A control cabinet, IP54, has a doorway in its 2 mm side panel, and behind it a frame must carry the door's seal. Measured from the robot's axis (x) and the floor (z), the doorway spans x 225 to 790 and z 228 to 1,135 mm, with its upper front corner cut along x + z = 1,675; the panel itself ends at x = 804 and x + z = 1,712. The 2 mm door lies flush with the panel. Its hollow seal is 16 mm wide and 24 mm high when squeezed, and runs 18 mm inside the doorway's edge, 29 mm on the hinge side. Ø6 hinge pins stand upright at x = 238, 10 mm behind the panel's outer face, at top and bottom. Two latch cams turn about x = 738, reach 45 mm forward and pull outward on a surface 28 mm behind that face. Build 200 a year.

The frame has to be a seat for the seal, a wall between seal and panel, and a catch for the latches. One shallow tray does all three, with its hinge pins sealed in.

Depth follows from the stack: 2 mm of door, 24 of seal and 2 of frame make 28 mm, which is where the cams pull. The lips are 26 mm deep and meet the panel's inner face, where they are welded.

The tray reaches 8 mm past the doorway all round, which stays inside the panel's edges. Its window starts 2 mm inside the seal. That leaves a land 44 mm wide, and 55 mm on the hinge side. The front land runs from x = 754 to 798, so each cam bears on 29 mm of it.

It is laser-cut from 2 mm DC01 and bent with a 3 mm inner radius. The five corners are welded shut, since an open one would let dust past the seal. Holes of Ø6.3 in the top and bottom lips let the hinge pins through. Left bare, they would also let dust and water past the seal: 0.15 mm stays open round each pin, and the bottom lip is a trough in which splashed water can stand 6 mm deep. The pins are pressed into lugs on the panel and don't turn, so a dab of neutral-cure silicone, 12 mm across, closes each hole over its pin's end. It is laid from inside the cabinet once the door hangs, and is cut away if the door has to come off.

The model, in CadQuery:

```python
"""Right door frame, drawn flat: x as in the brief, y up from the floor. The face that the cams pull on is z = 0, and the panel lies toward -z."""

import math
import cadquery as cq

SHEET = 2
DOORWAY_X = (225, 790)
DOORWAY_Z = (228, 1135)
DOORWAY_SLANT = 1675
DOOR_GAP = 3
PIVOT_IN = 10
PIVOT_D = 6
PIVOT_X = DOORWAY_X[0] + DOOR_GAP + PIVOT_IN
FRAME_OUT, FRAME_D = 8, 28  # the door frame reaches so far round the doorway, and so far behind the cabinet's face
DOOR_SEAL, SEAL_INSET, HINGE_INSET = (16, 2, 0.5), 18, 11  # its width, its wall, and how far it is drawn into the door
Z = cq.Vector(0, 0, 1)


def fold(plane, start, depth, thickness, width):
    """Bent sheet: its section on the plane, with an inner radius of 1.5 thicknesses."""
    bend = 2.5 * thickness
    return (
        cq.Workplane(plane)
        .workplane(offset=start)
        .moveTo(0, depth)
        .lineTo(0, bend)
        .tangentArcPoint((bend, 0), relative=False)
        .lineTo(2 * bend, 0)
        .lineTo(2 * bend, thickness)
        .lineTo(bend, thickness)
        .tangentArcPoint((thickness, bend), relative=False)
        .lineTo(thickness, depth)
        .close()
        .extrude(width)
    )


def pan(outline, depth):
    """A sheet on z = 0 with a lip folded up along each edge of its anticlockwise outline."""
    corners, bend = [cq.Vector(*p) for p in outline], 2.5 * SHEET
    edges = list(zip(corners, corners[1:] + corners[:1]))
    ways = [(b - a).normalized() for a, b in edges]
    slants = [math.tan(u.getAngle(v) / 2) for u, v in zip(ways[-1:] + ways, ways)]
    body = cq.Workplane("XY").polyline(outline).close().offset2D(-bend, "intersection").extrude(SHEET)
    for (a, b), u, first, last in zip(edges, ways, slants, slants[1:] + slants[:1]):
        side, length = cq.Plane(a, Z.cross(u), u), (b - a).Length
        bent = fold(side, bend * first + 0.5, depth, SHEET, length - bend * (first + last) - 1)
        lip = (
            cq.Workplane(side)
            .workplane(offset=SHEET * first + 0.3)
            .moveTo(0, bend + 0.5)
            .rect(SHEET, depth - bend - 0.5, centered=False)
            .extrude(length - SHEET * (first + last) - 0.6)
        )
        body = body.union(bent).union(lip)
    return body


def doorway(inset, more_at_hinge=0):
    (left, right), (low, high), slant = DOORWAY_X, DOORWAY_Z, DOORWAY_SLANT - inset * math.sqrt(2)
    left, right, low, high = left + inset + more_at_hinge, right - inset, low + inset, high - inset
    return [(left, low), (right, low), (right, slant - right), (slant - high, high), (left, high)]


def pivot_holes(inset, z):
    """In the lowest and the highest lip of a pan."""
    low, high = DOORWAY_Z[0] + inset, DOORWAY_Z[1] - inset
    lowest = cq.Workplane("XZ", origin=(PIVOT_X, low, z)).circle((PIVOT_D + 0.3) / 2).extrude(-SHEET)
    highest = cq.Workplane("XZ", origin=(PIVOT_X, high, z)).circle((PIVOT_D + 0.3) / 2).extrude(SHEET)
    return lowest.add(highest).combine()


def make_left_door_frame():
    """A tray behind the doorway that carries the seal; its corners are welded shut with its seam"""
    opening = (
        cq.Workplane("XY")
        .polyline(doorway(SEAL_INSET + DOOR_SEAL[0] + 2, HINGE_INSET))
        .close()
        .extrude(SHEET)
    )
    return (
        pan(doorway(-FRAME_OUT), FRAME_D - SHEET)
        .cut(opening)
        .cut(pivot_holes(-FRAME_OUT, FRAME_D - PIVOT_IN))  # closed with silicone over the pins' ends once the door hangs
    )


result = make_left_door_frame().mirror("XY")
```
